In this starter the hand must not feel the engine's compression as a jerk. The spring you design sits between the rope reel and the cam that turns the engine, and winds up while compression holds the cam still.

From the common axis: the cam's hub has a radius of 15 mm, with a round groove of 3.8 mm radius centred at radius 13.1 for the inner end. The reel's drum has a radius of 32.3 mm, and the cam's disc lies 12.4 mm above its floor. Its wall has a window and a rounded end, 3.3 mm thick, centred at radius 34.1. Outside the wall there is room up to the reel's rim, at radius 38.

The reel leads anticlockwise, seen from the engine. The engine yields at 4.9 N m and then cranks at 3 N m. The rope pulls at radius 32, and the torque should build up over at least 100 mm of it. No torque at rest. Life: 10,000 starts; 200,000 springs a year.

100 mm of rope at radius 32 is 180° of the reel, so the spring must reach 4.9 N m later than that, yet before it closes solid.

I use spring steel strip, 1.6 × 12 mm, with about 890 mm in six evenly spaced turns. It is formed soft, then hardened and tempered, as hardened strip would crack at the 2 mm inside radius of the eye and hook. It gives 210,000 × 4.1 × 3.14 / 890 = 3.0 N m at 180°. I expect 4.9 N m at about 265°, as turns settling on the hub stiffen it; that needs a test. The stress is then 6M/wt² = 957 MPa. Strip of 1.2 mm would see 1,700 MPa, too much for spring steel.

Solid on the hub, the strip makes 6.9 turns, so the reel can never lead by a full turn.

The inner end is a rolled eye, curled through 290°, that slides into the hub's groove. The outer end hooks back round the drum wall's rounded end. The spiral runs anticlockwise outward, so the pull tightens it.

CAD program (FreeCAD, mm):

```python
"""Drive spring."""

import math

import FreeCAD as App
import Part
from FreeCAD import Vector

DRIVE = dict(t=1.6, w=12, eye=2.8, curl=290, hook=2.8, tail=9, radii=[15.9 + (31.3 - 15.9) * k / 12 for k in range(13)])


def polar(radius, angle):
    return radius * math.cos(math.radians(angle)), radius * math.sin(math.radians(angle))


def eye_at(spring):
    return spring["radii"][0] - spring["eye"]


def stub_at(spring):
    return spring["radii"][-1] + spring["hook"]


def spring_bends(spring):
    """(centre x, radius, start angle, angle) of each bend from the inside outward: the eye, the half turns, then the hook and its tail the other way."""
    radii = spring["radii"]
    turns = [((-1) ** k * (a - b) / 2, (a + b) / 2, 180 * k, 180) for k, (a, b) in enumerate(zip(radii, radii[1:]))]
    return [
        (eye_at(spring), spring["eye"], -spring["curl"], spring["curl"]),
        *turns,
        (stub_at(spring), spring["hook"], 180, -180),
        (0, stub_at(spring) + spring["hook"], 0, -spring["tail"]),
    ]


def side_points(spring, side):
    """The start of one side of the strip, then the middle and end of each of its arcs."""
    points = []
    for centre, radius, start, angle in spring_bends(spring):
        r = radius + (side if angle > 0 else -side)
        for part in (0.5, 1) if points else (0, 0.5, 1):
            x, y = polar(r, start + part * angle)
            points.append(Vector(centre + x, y, 0))
    return points


def arcs(points):
    return [Part.Arc(start, middle, end).toShape() for start, middle, end in zip(points[::2], points[1::2], points[2::2])]


spring = DRIVE

inner = side_points(spring, -spring["t"] / 2)
outer = side_points(spring, spring["t"] / 2)[::-1]

profile = Part.Wire([
    *arcs(inner),
    Part.makeLine(inner[-1], outer[0]),
    *arcs(outer),
    Part.makeLine(outer[-1], inner[0]),
])

result = Part.Face(profile).extrude(Vector(0, 0, spring["w"]))
Part.show(result)
```
